A sealed battery, 175 mm wide, 166 mm deep and 8.4 kg, lies in a sheet-steel box on a crane-hung machine. I want something under it that cushions it and keeps it tight beneath its hold-down strap.

Datum is the inside of the box's back wall. The battery occupies 10 to 176 mm from there, so it overhangs the box's front rim. That rim starts to curve up at 142 mm and stands 10 mm above the floor; the battery must ride clear over it. With the strap bolted down, the battery's underside is 14 mm above the floor. The strap can press with about 200 N, and its legs stand 89.5 mm either side of the centre.

It may get damp. One per machine, 30 a year.

The mat has to be a spring as well as a cushion, so it is closed-cell foam, which does not soak up water. It starts 20 mm thick and is pressed to 14, a squeeze of 30%. That leaves the battery 4 mm above the rim and lets the foam take up the strap's tolerances.

It is as wide as the battery, 175 mm, which leaves 2 mm to each strap leg. Front to back it is only 130 mm. Set 11 mm from the back wall, it ends at 141 mm, just short of the rim's curve, and the battery overhangs it by 35 mm.

The strap's 200 N and the battery's 82 N, spread over 175 × 130 mm, make 12 kPa. That calls for a soft grade, to be checked on a sample. The laser cuts it from sheet with 6 mm corners.

CAD program (CadQuery, mm):

```python
"""Battery mat, drawn unsqueezed. The origin is the centre of its underside, on the box's floor; the inside of the back wall is at y = +76."""

import cadquery as cq

BATTERY = (175, 166, 125)
MAT_T = 20

w = BATTERY[0]
h = 130
t = MAT_T
corner = 6

result = (
    cq.Workplane("XY")
    .box(w, h, t, centered=(True, True, False))
    .edges("|Z")
    .fillet(corner)
)
```
